The robot's brush head must come off its body and must also be set lower as the bristles wear: 12 mm down and 3 mm up from where it is drawn. This part joins the head's beam to the body, one at each side.

Datum: the underside of the beam, which is folded from aluminium 5052 and 92 mm high. Between the bends its rear face is flat, from 6 to 86 mm up. The body's front wall is 30 mm behind that face. Two M8 × 20 bolts lie across the robot, 15 mm behind the beam face, at heights of 21 and 57 mm. They screw into a 14 mm thick block on the body, with a 1 mm shim against it and a 1.6 mm washer under each head. Other screws set the height; the part only guides and clamps.

Set down on its brush, the head loads each side with 43 N m about the bolts. 600 a year, wet.

The bolts stay with the body while the head moves, so the lug has two upright slots, each 15 mm between centres. They reach 12 mm above the drawn bolt position and 3 mm below it. They are 8.3 mm wide: close on M8, because the slot sides stop the head from tipping.

The 43 N m becomes a pair of fore-and-aft forces on bolts 36 mm apart, about 1,200 N each. On 8 × 4 mm of slot side that is 38 MPa.

With 4 mm sheet, 13.4 mm of bolt is left for the 14 mm block. The lug is 80 mm high and reaches 28 mm back from the beam, which keeps it 2 mm off the body's wall and leaves at least 8.8 mm of metal beside the slots. It is laser cut from 5052, welded to the beam in the same alloy, and painted with it.

The model, in build123d:

```python
"""Beam lug."""

from functools import cache
from build123d import *

WALL_Z0, WALL_Z1 = 49, 134
HEAD_BOLT_Y = 360
HEAD_BOLT_Z = (68, 104)
BEAM_Y = 375
LUG_T, LUG_Y, CLOSE_HOLE = 4, 347, 8.3  # the M8 bolts fit closely, and the head's weight takes up their play
HEAD_RAISE, HEAD_LOWER = 3, 12  # the bristles just touch the glass as drawn; for work the head is set 5 to 12 lower
SLOT_RISE = (HEAD_LOWER - HEAD_RAISE) / 2


@cache
def make_beam_lug():
    """Its slots let the head be set for the bristles' pressure. x forward and y up; the beam's rear face is at x = 375, its underside (the datum) at y = 47."""
    with BuildPart() as lug:
        with BuildSketch():
            Polygon((LUG_Y, WALL_Z0 + 4), (BEAM_Y, WALL_Z0 + 4), (BEAM_Y, WALL_Z1 - 1), (LUG_Y, WALL_Z1 - 1), align=None)
            fillet(vertices().group_by(Axis.X)[0], 4)
            with Locations(*[(HEAD_BOLT_Y, z + SLOT_RISE) for z in HEAD_BOLT_Z]):
                SlotCenterToCenter(HEAD_RAISE + HEAD_LOWER, CLOSE_HOLE, rotation=90, mode=Mode.SUBTRACT)
        extrude(amount=LUG_T)
    return lug.part


result = make_beam_lug()
```
